- The last piece of a robot arm: tools are bolted to it, and it gives them air, power and data.
- Datum: the face of the reducer's output disc, 72 mm across, with eight M5 threads on a 58 mm circle.
- The tool side follows ISO 9409-1-50-4-M6: four M6 on a 50 mm circle, a 31.5 H7 pilot and a 6 H7 pin hole.
- A lip seal, 80 x 86 x 5 mm, runs on the reducer's fixed nose and starts 6.5 mm behind the datum.
- A 20 mm tube brings the lines along the axis and ends 10 mm in front of the datum.
- The air union has an M16 x 1 thread and must sit in the middle. The electric socket, M8 x 1, must be reached from the side with a tool on.
- Load: 25 kg, 50 N m of bending in a stop, 204 N m of twist.
- Keep the tool's face within 50 mm of the datum; 150 a year.

The lines arrive in the middle but have to leave in two directions, and that sets the length. From the tool's face come a 6 mm pilot recess, a 7 mm web with the M16 x 1 air port, and a chamber 17 mm high and up to 26 mm wide. In the chamber the cable turns toward the side socket. A 2 mm lip and 10 mm of seat for the tube follow, which makes 42 mm to the reducer's disc.

The eight M5 screws go in from the tool's face through deep counterbores and bear on the last 6.5 mm. Their 10 mm bores pass the M6 threads with about 3 mm between them. The socket's hole lies 18 mm above the face, clear of a tool's flange.

At the rear, a 2 mm deep pilot fits the reducer's disc, and a collar holds the seal.

7075-T6 suits M6 threads that are used at every tool change. The body is turned from bar, and the holes in its face are finished in one set-up, so threads and pin agree.

The part in CadQuery (millimetres):

```python
"""Tool flange."""

import cadquery as cq

FIT = 0.04
SNUG = 0.02
GLUE = 0.06
EDGE = 0.5
NOSE_BACK, NOSE_LEAD, SEAL_COLLAR = 3, (2.5, 15), 2  # a seal's track begins so far behind the output's face, with a lead-in of this length and angle; the wall round the seal
WIRE_TUBE = 20
WIRE_BORE = 18
TUBE_LIP = 2
MOUTH_D = 26
TOOL_T, TOOL_PCD, TOOL_PILOT, TOOL_RECESS = 42, 50, 31.5, 6  # ISO 9409-1-50-4-M6
TOOL_WEB = 7
TOOL_SOCKET_UP = 18

# The small joint drive; z = 0 is the reducer's seat, the output lies at -z.
flange_t = 9  # reducer flange: thickness
ring_m = 4  # its screws: thread
nose = (80, 86, 5)  # seal track, seal's outside, seal's width
output = (72, 23)  # output disc: diameter, distance from the seat
output_ring = (58, 8)  # circle, count
spigot = (92, 12)  # output flange: diameter, thickness
tube_seat = 10  # how deep the wire tube stands in the output flange

# Heights
disc = -output[1]
face = disc - TOOL_T
rim = -(flange_t + ring_m + 1.5)
z_seal = disc + NOSE_BACK + NOSE_LEAD[0] + 1
top = z_seal + nose[2] + 1
foot = disc - tube_seat
low, high = face + TOOL_RECESS + TOOL_WEB + 1, foot - TUBE_LIP  # the socket's lead turns out of the wire tube here
web = face + TOOL_RECESS + TOOL_WEB

# Radii
r = (spigot[0] - SNUG) / 2
shoulder = nose[0] / 2 + 1
seal = nose[1] / 2
collar = seal + SEAL_COLLAR
pilot = (output[0] + FIT) / 2
tube = (WIRE_TUBE - FIT + GLUE) / 2
bore = WIRE_BORE / 2
port = 16 / 2  # M16x1

# An output flange: spigot, the seal's collar and shoulder, pilot on the reducer's output, and the wire tube's seat.
profile = [
    (bore, high), (MOUTH_D / 2, high), (MOUTH_D / 2, low), (bore, low),
    (bore, web), (port, web), (port, face + TOOL_RECESS),
    (TOOL_PILOT / 2, face + TOOL_RECESS), (TOOL_PILOT / 2, face + EDGE), (TOOL_PILOT / 2 + EDGE, face),
    (r - 1, face), (r, face + 1), (r, rim - EDGE), (r - EDGE, rim),
    (collar, rim), (collar, top - EDGE), (collar - EDGE, top),
    (seal + EDGE, top), (seal, top - 1), (seal, z_seal), (shoulder, z_seal), (shoulder, disc + 2),
    (pilot + EDGE, disc + 2), (pilot, disc + 2 - EDGE), (pilot, disc),
    (tube + EDGE, disc), (tube, disc - EDGE), (tube, foot), (bore, foot),
]
part = cq.Workplane("XZ").polyline(profile).close().revolve(360, (0, 0, 0), (0, 1, 0))

tool_face = cq.Workplane(cq.Plane(origin=(0, 0, face), xDir=(1, 0, 0), normal=(0, 0, -1)))

# M5 screws into the reducer's output
part = (
    part.copyWorkplane(tool_face)
    .polarArray(output_ring[0] / 2, 180 / output_ring[1], 360, output_ring[1])
    .cboreHole(5.5, 10, TOOL_T - spigot[1] + 5 + 0.5)
)

# Tapped holes M6; a blind one is drilled three pitches deeper than its thread.
part = part.copyWorkplane(tool_face).polarArray(TOOL_PCD / 2, 45, 360, 4).cboreHole(5, 6, 12, 12 + 3)

# Dowel hole
part = part.copyWorkplane(tool_face).pushPoints([(TOOL_PCD / 2, 0)]).hole(6, 7)

# Tool socket M8x1, drilled into the wire chamber from 1 mm outside the spigot
socket_on = cq.Workplane(cq.Plane(origin=(-r - 1, 0, face + TOOL_SOCKET_UP), xDir=(0, 0, -1), normal=(-1, 0, 0)))
part = part.copyWorkplane(socket_on).pushPoints([(0, 0)]).cboreHole(7, 8, 8 + 1, (spigot[0] - MOUTH_D) / 2 + 2)

result = part
```
